- Rear right corner of a delivery robot's lower shell, over the back half of the wheel.
- Datum: floor under the rear axle's middle; y backward, z up, x outward from the centre line.
- Outer face: the shell's common surface, reaching x = 267 and y = 155 at z = 320; its top is a shoulder at z = 470.
- Front edge bonded to the flank at y = -25. Lamp and trim are bonded along z = 438 as far as y = 66, then up a slope to the shoulder.
- A removable hatch fills the middle: 280 wide, top at z = 418, corners 16.
- Above the hatch the opposite half follows, with foam squeezed to 2 mm between.
- A hood's foam seal presses on the shoulder, 4 to 12 in from its edge.
- M5 fixings: plate underside at z = 435 (x = 180, y = 55); pan top at z = 92 (x = 172, y = 40).
- Tyre 317.5 across, inner face at x = 216.5, axle at z = 159; a 52 mm gearbox nose passes to it.
- Steel arms run rearward below z = 90.
- Wet, gritty; 12 a year.

What matters here is water, which must not get in at the shoulder or between the two halves. The shoulder keeps a rim 16 wide, so the hood's foam lies wholly on it. At the centre line, above the hatch, the panel ends in a 3 mm flange standing 1 mm off the middle. The two halves thus squeeze the foam between them evenly, from the hatch up to the shoulder.

Sintered PA12 suits the shape and the number. The skin curves in at hem and shoulder, and carries flanges and lugs that a formed sheet couldn't have. It is 3 mm thick, smoothed and painted.

The hem stops at z = 92, clear of the steel arms. The wheel well has a radius of 172, 13 more than the tyre's, and its inner wall stands 8.5 from the tyre. A 60 mm opening lets the gearbox's nose through with 4 all round.

Two 14 mm lugs hold M5 inserts, one screwed from above and one from below, so the outside stays free of screws.

The model, in build123d:

```python
"""Tail panel right. Here x points to the robot's left, so the finished panel lies at negative x."""

import functools
import math
from bisect import bisect
from itertools import accumulate
from build123d import *

X, Y, Z = Vector(1, 0, 0), Vector(0, 1, 0), Vector(0, 0, 1)
CUT, KEEP, SIDES = Mode.SUBTRACT, Mode.INTERSECT, (1, -1)
CLEAR = {3: 3.4, 4: 4.5, 5: 5.5, 6: 6.6, 8: 8.4, 12: 12.5}  # clearance holes


def paired(*spots):
    """Each spot on the left, and its mirror image on the right."""
    return [(side * x, *rest) for side in SIDES for x, *rest in spots]


def facing(point, way, across=None):
    """A place whose z points along way."""
    return Plane(origin=point, x_dir=across, z_dir=way).location


BASE_ROWS = ((72, 209, -462, 132, 4.5, 5), (100, 224, -471, 141, 3.8, 5), (140, 239, -480, 148, 3.4, 5),
             (220, 258, -491, 153, 3.4, 5), (320, 267, -496, 155, 3.4, 5), (400, 262, -490, 150, 3.4, 5.2),
             (440, 249, -478, 140, 3.6, 5.5), (460, 233, -464, 129, 4, 6), (470, 217, -453, 121, 4.3, 6.5))
SHOULDER = BASE_ROWS[-1][0]
WALL = 3
FLANGE_DEPTH = 12
RIM_WIDTH = 16
SHEET = 2
THIN_FOAM = 3
GASKET_GAP = 2
BOND_LINE = 0.1
BUMPER_TOP, BUMPER_R, BUMPER_GAP, FACE_GAP, LAMP_SILL = 295, 28, 1.2, 2, 438
BUMPER_BACK, BUMPER_ROOM = ((-392, BUMPER_TOP), (-340, 50)), (1, 3.5)  # the seam widens downward for the bumper's stroke
DIAGONAL = ((-453, BUMPER_TOP), (-353, LAMP_SILL))
LAMP_CUTS = ((-353, -402), (-317, -303), (-16, 17), (66, 104))  # y at the sill and at OVER
OVER = SHOULDER + 10
TAIL_SEAM, TAIL_SKIRT = -25, 92  # a bonded joint over the arch keeps the panels inside the printer
ARCH_R, WELL_X = 172, 208
HATCH_W, HATCH_H, HATCH_Z, HATCH_R = 280, 136, 350, 16  # its sealed upper part; it runs on down to the skirt
HATCH_TOP = HATCH_Z + HATCH_H / 2
TOP_LUGS = {"side": [(190, -270), (190, -120)], "tail": [(180, 55)]}
PAN_LUGS = {"side": [(172, -180)], "tail": [(172, 40)]}
LUG, SEAM_GRIP, PEG_D, PEG_L = 14, 6, 6, 16
SWING_X, SWING_Y, SWING_Z, SWING, SWING_PIN, CHEEK, CHEEK_PLAY = 80, -440, 426, 0.6, (5, 24), 5, 0.3
SWING_SLOT = 3
BUMPER_BUSH = (5.3, 8, 10)
BUMPER_DROP = 2
SPRING_D = 8
SPRING_FITTED = 20
SWITCH_Z = 203
SWITCH_NECK = 17
BUTTRESS_TOE, BUTTRESS_RELIEF = 7, 1.5
PLUNGER_OUT = 8
NOSE_LOW = 137
NOSE_HIGH = 298
COLLAR_R = 87
NOSE_BACK = -444
NOSE_PLATE = 4
TYRE_D = 317.5
AXLE = TYRE_D / 2
TUBE = 25
TUBE_R = 3
RAIL_X = 160
RAIL_Z = 250
RAIL_FRONT = NOSE_BACK + NOSE_PLATE
RAIL_TOP = RAIL_Z + TUBE
BUMPER_BOLT_X = 112.5
FRONT_TUBE_Y = RAIL_FRONT + TUBE / 2
POST = 20
POST_Y = (-385, 100)
ROCKER_Y = -342
CASTER_X = 96
CASTER_D = 125
TRAIL = 28
CASTER_ROOM = TRAIL + CASTER_D / 2 + 14  # kept clear round each swivel; 5 are left when the rocker is at its stop
PAN_TOP = TAIL_SKIRT
GUARD = 1
GUARD_TOP = RAIL_TOP + GUARD
SERVICE_Y = POST_Y[1] + POST / 2
SERVICE_FACE = SERVICE_Y + SHEET
PLATE_TOP, TOP_PLATE = 440, 5


def block(xs, ys, zs, mode=Mode.ADD):
    with Locations((sum(xs) / 2, sum(ys) / 2, sum(zs) / 2)):
        Box(abs(xs[1] - xs[0]), abs(ys[1] - ys[0]), abs(zs[1] - zs[0]), mode=mode)


def rod(d, start, way, length, mode=Mode.ADD):
    with Locations(facing(Vector(start) + way * (length / 2), way)):
        Cylinder(d / 2, length, mode=mode)


def holes(d, spots, way, depth):
    with Locations(*[facing(Vector(spot) + way * (depth / 2), way) for spot in spots]):
        Cylinder(d / 2, depth, mode=CUT)


def level(spots, z):
    return [(x, y, z) for x, y in spots]


def span(width):
    return -width / 2, width / 2


def outline(points, plane=Plane.XY, r=0):
    with BuildSketch(plane) as sketch:
        with BuildLine():
            Polyline(*points, close=True)
        make_face()
        if r:
            fillet(sketch.vertices(), r)
    return sketch.sketch


def pad(width, length, r, z=0, at=(0, 0), plane=Plane.XY):
    with BuildSketch(plane.offset(z)) as sketch:
        with Locations(at):
            RectangleRounded(width, length, r)
    return sketch.sketch


def oval(r, y, lift=0):
    """The nose's upright oval at y; lift raises its lower end."""
    with BuildSketch(Plane.XZ.offset(-y)) as sketch:
        with Locations((0, (NOSE_LOW + lift + NOSE_HIGH) / 2)):
            SlotCenterToCenter(NOSE_HIGH - NOSE_LOW - lift, 2 * r, rotation=90)
    return sketch.sketch


def point_of(place, point):
    return (place * Pos(*point)).position


def way_of(place, way=Z):
    return point_of(place, way) - place.position


def row_at(rows, z):
    """The row at height z, on curves through the given rows that never overshoot them."""
    rates = [[(v - u) / (b[0] - a[0]) for u, v in zip(a, b)] for a, b in zip(rows, rows[1:])]
    inner = [[2 * p * q / (p + q) if p * q > 0 else 0 for p, q in zip(a, b)] for a, b in zip(rates, rates[1:])]
    slopes = [rates[0], *inner, rates[-1]]
    k = min(max(bisect([row[0] for row in rows], z) - 1, 0), len(rows) - 2)
    h = rows[k + 1][0] - rows[k][0]
    t = (z - rows[k][0]) / h
    return [(1 + 2 * t) * (1 - t) ** 2 * a + t * (1 - t) ** 2 * h * p + t * t * (3 - 2 * t) * b + t * t * (t - 1) * h * q
            for a, b, p, q in zip(rows[k], rows[k + 1], slopes[k], slopes[k + 1])]


def skin_point(rows, z, turn):
    """turn runs from -90 at the nose through 0 on the left to 90 at the tail."""
    _, half, front, back, n_front, n_back = row_at(rows, z)
    c, s = math.cos(math.radians(turn)), math.sin(math.radians(turn))
    n = n_back if s > 0 else n_front
    r = (abs(c) ** n + abs(s) ** n) ** (-1 / n)
    return Vector(half * r * c, (front + back) / 2 + (back - front) / 2 * r * s, z)


def skin_normal(rows, z, turn):
    along = skin_point(rows, z, turn + 0.1) - skin_point(rows, z, turn - 0.1)
    return along.cross(skin_point(rows, z + 0.1, turn) - skin_point(rows, z - 0.1, turn)).normalized()


def under_skin(rows, z, turn, depth):
    n = skin_normal(rows, z, turn)
    return skin_point(rows, z, turn) - Vector(n.X, n.Y, 0) * (depth / (1 - n.Z ** 2))


def turn_where(rows, z, x=None, y=None):
    """The turn at which the front of the skin reaches x, or its left side reaches y."""
    low, high = (-180, 0) if y is None else (-90, 90)
    for _ in range(30):
        turn = (low + high) / 2
        p = skin_point(rows, z, turn)
        low, high = (turn, high) if (p.X < x if y is None else p.Y < y) else (low, turn)
    return turn


def skin_section(rows, z, depth, whole=False, steps=28):
    points = [under_skin(rows, z, -90 + 180 * k / steps, depth) for k in range(steps + 1)]
    ways = [X * points[1].X, X * -points[-2].X]
    left = Edge.make_spline(points, ways, parameters=list(range(steps + 1)), scale=False)
    return Wire([left, left.mirror(Plane.YZ) if whole else Edge.make_line(points[-1], points[0])])


@functools.cache
def skin(rows, depth=0, whole=False, count=20):
    """The solid that lies depth under the skin: its left half, or the whole."""
    fine = [rows[0][0] + (rows[-1][0] - min(depth, WALL) - rows[0][0]) * k / 800 for k in range(801)]
    side = [skin_point(rows, z, 0) for z in fine]
    run = [0, *accumulate((b - a).length for a, b in zip(side, side[1:]))]
    levels = [fine[bisect(run, run[-1] * k / count) - 1] for k in range(count)] + [fine[-1]]
    return Solid.make_loft([skin_section(rows, z, depth, whole) for z in levels])


def shoulder_face(inset, z):
    """The shoulder's top outline, drawn in by inset."""
    _, half, front, back, *fullness = BASE_ROWS[-1]
    row = (half - inset, front + inset, back - inset, *fullness)
    return Face(skin_section(((z, *row), (z + 1, *row)), z, 0, whole=True))


def lamp_corners(first, last):
    (a, b), (c, d) = LAMP_CUTS[first], LAMP_CUTS[last]
    return [(b, OVER), (a, LAMP_SILL), (c, LAMP_SILL), (d, OVER)]


def brow_corner(grow):
    """Where the seam over the bumper rounds up into the one round the collar, seen from the front."""
    up = BUMPER_TOP + BUMPER_R
    out = math.sqrt((COLLAR_R + BUMPER_R) ** 2 - (up - NOSE_HIGH) ** 2)
    with BuildSketch(Plane.XZ.offset(-NOSE_BACK)) as sketch:
        with Locations((out, up)):
            Rectangle(2 * BUMPER_R, 2 * BUMPER_R, align=Align.MAX)
            Circle(BUMPER_R - grow, mode=CUT)
    return Solid.extrude(sketch.sketch.face(), Y * -70)


def region(name, inset=0):
    """What a panel covers, seen from the side."""
    ahead, behind, below = -520, 180, BUMPER_BACK[1][1]
    tip, _, heel, end = lamp_corners(0, 3)
    corners = {
        "bumper": [(ahead, BUMPER_TOP), *[(y - room, z) for (y, z), room in zip(BUMPER_BACK, BUMPER_ROOM)], (ahead, below)][::-1],
        "face": [(ahead, BUMPER_TOP), *[(y - FACE_GAP, z) for y, z in (*DIAGONAL, tip)], (ahead, OVER)],
        "side": [*DIAGONAL[::-1], *BUMPER_BACK, (TAIL_SEAM, below), (TAIL_SEAM, LAMP_SILL)],
        "tail": [(TAIL_SEAM, TAIL_SKIRT), (behind, TAIL_SKIRT), (behind, OVER), end, heel, (TAIL_SEAM, LAMP_SILL)],
        "front lens": lamp_corners(0, 1), "strip": lamp_corners(1, 2), "rear lens": lamp_corners(2, 3)}[name]
    with BuildSketch(Plane.YZ.offset(-10)) as sketch:
        Polygon(*corners, align=None)
        if name in ("bumper", "side"):
            fillet(sketch.vertices().sort_by_distance((*BUMPER_BACK[0], 0))[0], BUMPER_R)
        if inset:
            offset(amount=-inset, kind=Kind.INTERSECTION)
    prism = Solid.extrude(sketch.sketch.face(), X * 320)
    return prism + brow_corner(-inset) if name == "bumper" else prism - brow_corner(inset) if name == "face" else prism


def collar_blend():
    """The bumper sweeps forward to the collar, the more the further its skin tucks under."""
    width, sections = 16, []
    for z, turn, rise in ((235, 0, -1), (205, 0, 3), (175, 0, 6), (NOSE_LOW + 10, 0, 9), (NOSE_LOW + 10, 20, 11), (NOSE_LOW + 10, 40, 12), (NOSE_LOW + 10, 65, 12)):
        out = X.rotate(Axis.Y, turn)
        near, far = (Z * z + out * r for r in (COLLAR_R, COLLAR_R + width))
        near, far = (p + Y * skin_point(BASE_ROWS, p.Z, turn_where(BASE_ROWS, p.Z, x=p.X)).Y for p in (near, far))
        crest, foot = near - Y * rise, far + Y
        hollow = (crest + foot) / 2 + Y * (rise + 1.5) / 4
        sections.append(Wire([Edge.make_spline([crest, hollow, foot]), *Wire.make_polygon([foot, far + Y * 2, near + Y * 2, crest], close=False).edges()]))
    return Solid.make_loft(sections).split(Plane.XY.offset(BASE_ROWS[0][0]))


def guard_plan(depth, z):
    """The room over the frame, depth inside the skin, the wheel wells and the nose."""
    arch = math.sqrt(ARCH_R ** 2 - (GUARD_TOP - AXLE) ** 2)
    with BuildSketch(Plane.XY.offset(z)) as sketch:
        add(Face(skin_section(BASE_ROWS, GUARD_TOP + THIN_FOAM, depth, whole=True)).translate(Z * -(GUARD_TOP + THIN_FOAM)))
        with Locations(*paired((WELL_X - depth + 50, 200 - arch - depth))):
            Rectangle(100, 400, mode=CUT)
        with Locations((0, RAIL_FRONT - WALL + depth - 50)):
            Rectangle(2 * (COLLAR_R - WALL + depth), 100, mode=CUT)
    return sketch.sketch


def seam_point(seam, z):
    """On a side seam at height z, inside the shell."""
    (y0, z0), (y1, z1) = seam
    y = y0 + (y1 - y0) * (z - z0) / (z1 - z0)
    turn = turn_where(BASE_ROWS, z, y=y)
    return Vector(round(skin_point(BASE_ROWS, z, turn).X - (FLANGE_DEPTH + 2) / skin_normal(BASE_ROWS, z, turn).X), y, z)


def brow_place(x):
    """On the seam over the bumper; its z points up into the face panel."""
    return facing(under_skin(BASE_ROWS, BUMPER_TOP, turn_where(BASE_ROWS, BUMPER_TOP, x=x), FLANGE_DEPTH + 2), Z, X)


SEAM_SCREWS = [("face", "bumper", brow_place(125)), ("face", "bumper", brow_place(150))]
SEAM_PEGS = [("bumper", seam_point(BUMPER_BACK, 235)), ("bumper", seam_point(BUMPER_BACK, 150)), ("face", seam_point(DIAGONAL, 380))]
BUTTRESS_X, SWITCH_SET = RAIL_X - LUG / 2, (SWITCH_NECK - NOSE_PLATE) / 2
SWITCHES = [facing((side * BUTTRESS_X, RAIL_FRONT + SWITCH_SET, SWITCH_Z), -Y, Z * side) for side in SIDES]
SPRINGS = [facing((side * BUTTRESS_X, RAIL_FRONT, RAIL_Z - TUBE / 2), -Y, X) for side in SIDES]
BUMPER_SHELF = RAIL_Z - TUBE - BUMPER_DROP
STROKE = (SWING_Z - RAIL_Z + TUBE - TUBE_R) * math.tan(math.radians(SWING))  # where the buttress meets the front tube


def hatch_outline(gap=0):
    low = TAIL_SKIRT - 2 * HATCH_R
    return pad(HATCH_W - 2 * gap, HATCH_TOP - low - 2 * gap, HATCH_R - gap, -SERVICE_FACE - GASKET_GAP, (0, (HATCH_TOP + low) / 2), Plane.XZ)


def tail_joint(x):
    """The face on which the tail's halves meet over the hatch."""
    outer = [under_skin(BASE_ROWS, z, 90, 1) for z in (HATCH_TOP + 0.5, 430, 440, 450, 456, 461, 466)]
    rim = BASE_ROWS[-1][3] - RIM_WIDTH + 0.5
    inner = [(rim + 12, SHOULDER - 1), (rim, SHOULDER - 1), (rim, SHOULDER - 8), (rim + 12, SHOULDER - 16), (outer[0].Y - 10, outer[0].Z)]
    return outline([*[(p.Y, p.Z) for p in outer], *inner], Plane.YZ.offset(x))


@functools.cache
def panel(name):
    """A left panel of the lower shell: the skin, a flange along each seam, and its lugs."""
    gap = BUMPER_GAP if name == "bumper" else 0
    under_plate = PLATE_TOP - TOP_PLATE
    top, low = TOP_LUGS.get(name, []), PAN_LUGS.get(name, [])
    with BuildPart() as inside:
        for x, y in top:
            block((x - LUG / 2, 280), (y - LUG / 2, y + LUG / 2), (under_plate - LUG, under_plate))
        for x, y in low:
            block((x - LUG / 2, 280), (y - LUG / 2, y + LUG / 2), (PAN_TOP, PAN_TOP + LUG))
            rod(2 * (ARCH_R + WALL), (WELL_X - WALL, 0, AXLE), X, 80)  # wheel well
        if name == "face":  # a fork round the hanger
            for x in (SWING_X - LUG / 2 - CHEEK_PLAY - CHEEK, SWING_X + LUG / 2 + CHEEK_PLAY):
                block((x, x + CHEEK), (-520, SWING_Y + LUG / 2), (SWING_Z - LUG / 2, SWING_Z + LUG / 2))
        if name == "bumper":  # a shelf that slides under the front tube, a buttress whose toe takes knocks to it, and a pad for the switch
            block((BUMPER_BOLT_X - 10, RAIL_X), (-520, FRONT_TUBE_Y + 10), (BUMPER_SHELF - SEAM_GRIP, BUMPER_SHELF))
            block((RAIL_X - LUG, RAIL_X), (-520, RAIL_FRONT - STROKE - BUTTRESS_RELIEF), (BUMPER_SHELF, RAIL_Z - 5))
            block((RAIL_X - LUG, RAIL_X), (-520, RAIL_FRONT - STROKE), (BUMPER_SHELF, BUMPER_SHELF + BUTTRESS_TOE))
            rod(LUG, point_of(SWITCHES[0], Z * (SWITCH_NECK + PLUNGER_OUT)), -Y, 30)
    with BuildPart() as part:
        add(skin(BASE_ROWS))
        add(region(name, gap), mode=KEEP)
        add(skin(BASE_ROWS, WALL) & region(name, gap + WALL), mode=CUT)
        add(skin(BASE_ROWS, FLANGE_DEPTH), mode=CUT)
        extrude(shoulder_face(RIM_WIDTH, SHOULDER - 20), 30, dir=Z, mode=CUT)
        if inside.part:
            add([lump & region(name) for lump in (inside.part & skin(BASE_ROWS, WALL / 2)).solids()])
        if name == "face":
            holes(SWING_PIN[0] + BOND_LINE, [(SWING_X - LUG, SWING_Y, SWING_Z)], X, 2 * LUG)
        if name == "bumper":
            add(collar_blend())
            with BuildSketch(Plane.XY.offset(BUMPER_SHELF)):  # the slot's rear end rests on the bush
                with Locations((BUMPER_BOLT_X, FRONT_TUBE_Y - (SWING_SLOT + 1) / 2)):
                    SlotCenterToCenter(SWING_SLOT, BUMPER_BUSH[1] + 1, rotation=90)
            extrude(amount=-SEAM_GRIP, mode=CUT)
            holes(SPRING_D + 0.6, [SPRINGS[0].position], -Y, SPRING_FITTED)
        if name in ("bumper", "side"):
            holes(2 * CASTER_ROOM, [(CASTER_X, ROCKER_Y, 0)], Z, CASTER_D)
            extrude(guard_plan(WALL + 0.3, RAIL_TOP).face().split(Plane.XZ.offset(-ROCKER_Y)), 2 * GUARD + THIN_FOAM, dir=Z, mode=CUT)  # the guard's seal passes the flanges
        if top:
            holes(6, level(top, under_plate), -Z, 11)  # M5 inserts
        if low:
            holes(6, level(low, PAN_TOP), Z, 11)
            rod(2 * ARCH_R, (WELL_X, 0, AXLE), X, 80, CUT)
            rod(60, (WELL_X - 10, 0, AXLE), X, 20, CUT)  # the gearbox's nose passes here
        if name in ("face", "bumper"):
            extrude(oval(COLLAR_R + BUMPER_GAP, -400, lift=10), 120, mode=CUT)
        if name == "tail":
            extrude(hatch_outline(), -60, mode=CUT)
            block(span(GASKET_GAP), (0, 200), (HATCH_Z, OVER), CUT)
            extrude(tail_joint(GASKET_GAP / 2), WALL, dir=X)
        for owner, at in SEAM_PEGS:
            if name in (owner, "side"):
                add(Solid.make_cylinder(LUG / 2, 23, Plane(at - Y * 9, z_dir=Y)) & region(name, gap))
            if name == owner:
                rod(PEG_D, at - Y * 6, Y, PEG_L)
                with Locations(facing(at + Y * (PEG_L - 3), Y)):
                    Cone(PEG_D / 2, 1, 6)
            if name == "side":
                extrude(pad(PEG_D + 0.8, PEG_D + 2.4, PEG_D / 2, 10 - at.Y, (at.X, at.Z), Plane.XZ), -30, mode=CUT)
        for head, nut, place in SEAM_SCREWS:
            at, way = place.position, way_of(place)
            if name == head:
                rod(LUG, at, way, SEAM_GRIP)
                holes(CLEAR[4], [at], way, SEAM_GRIP)
            if name == nut:
                rod(LUG - 2, at, -way, 9)
                holes(5, [at], -way, 7)  # M4 insert
    return part.part


left = panel("tail")

with BuildPart() as part:
    add(left)
    mirror(about=Plane.YZ, mode=Mode.REPLACE)

result = part.part
```
